A 1.2 kg stepper motor hangs behind a robot's head and drives a ball screw by a belt; this part carries the motor and lets the belt be tightened by 2 mm.

The seat is the top edge of an upright plate, 68 mm wide and 11 mm thick. Take z = 0 on that edge, y = 0 on the plate's front face with y rearward, and x = 0 at its middle. M4 threads are at x = ±24, y = 5.5. The motor's axis stands at y = 42, shaft up, its face at z = 0; it has a 60 mm frame, a 36 mm pilot and M4 holes on a 50 mm square. The belt pulls it forward with up to 270 N at z = 20. A sheet lid closes the space behind, with its inner face at y = 74.8 and M3 screws at x = ±12, z = 4. Production is 200 a year.

The motor hangs free of its support, so the part is a short cantilever: an 8 mm plate of 6061, milled flat from one side; only the lid's two threads need a second set-up, from the rear edge. Through the motor's opening only 29.5 mm of width is left. There the belt's pull, 16 mm above mid-thickness, gives 270 × 16 / (29.5 × 8² / 6) = 14 MPa.

For tensioning, the four motor holes are slots with 2 mm of play along the belt. The pilot's hole is 38.5 mm, so the pilot can move with them.

The two M4 screws resist tipping over the seat's front edge with 270 × 20 / 5.5 / 2 = 490 N each, which is light for M4. The plate runs back to y = 74.8, where its edge meets the lid and has M3 threads for it. So the lid is held without a bracket of its own.

CAD program (OpenSCAD, mm):

```openscad
// Z motor plate.
// Holds the Z motor in the hood behind the head; the motor slides on it to
// tension the belt. The brief's datum lies at y = -14, z = 760 here

$fn = 96;

PITCH_M3 = 0.5;
CLEAR_M4 = 4.5;
THIN = 1.2;

MOTOR_HOLES = 25;
MOTOR_PILOT = 36;
HOOD_BACK = 62;
LID_SCREWS_X = 12;
PLATE_FACE = -14;
PLATE_TOP = 760;
Z_PLATE_T = 8;
Z_PLATE_SCREWS = [for (x = [-24, 24]) [x, -8.5]];
Z_MOTOR_Y = 28;
MOTOR_PLAY = 2;

eps = 0.01;

// A rectangle from x[0], y[0] to x[1], y[1] with corners of radius r.
module oblong(x, y, r) {
    translate([x[0] + r, y[0] + r])
        offset(r)
            square([x[1] - x[0] - 2 * r, y[1] - y[0] - 2 * r]);
}

// Blind thread down from z = 0, drilled three pitches deeper.
module tapped(m, pitch, depth) {
    core = (m - pitch) / 2;
    floor_z = depth + 3 * pitch;
    rotate_extrude()
        polygon([
            [0, eps], [m / 2, eps], [m / 2, -depth], [core, -depth],
            [core, -floor_z], [0, -floor_z - 0.6 * core]
        ]);
}

// A slot along y; play is the distance between its end centres.
module slot(width, play) {
    hull()
        for (y = [-play / 2, play / 2])
            translate([0, y]) circle(d = width);
}

module z_motor_plate() {
    difference() {
        translate([0, 0, PLATE_TOP])
            linear_extrude(Z_PLATE_T)
                difference() {
                    oblong([-34, 34], [PLATE_FACE - 2, HOOD_BACK - THIN], r = 3);

                    translate([0, Z_MOTOR_Y])
                        circle(d = MOTOR_PILOT + MOTOR_PLAY + 0.5);

                    for (x = [-MOTOR_HOLES, MOTOR_HOLES], y = [-MOTOR_HOLES, MOTOR_HOLES])
                        translate([x, Z_MOTOR_Y + y])
                            slot(CLEAR_M4, MOTOR_PLAY);

                    for (p = Z_PLATE_SCREWS)
                        translate(p) circle(d = CLEAR_M4);
                }

        for (x = [-LID_SCREWS_X, LID_SCREWS_X])
            translate([x, HOOD_BACK - THIN, PLATE_TOP + Z_PLATE_T / 2])
                rotate([-90, 0, 0])
                    tapped(3, PITCH_M3, 6);
    }
}

z_motor_plate();
```
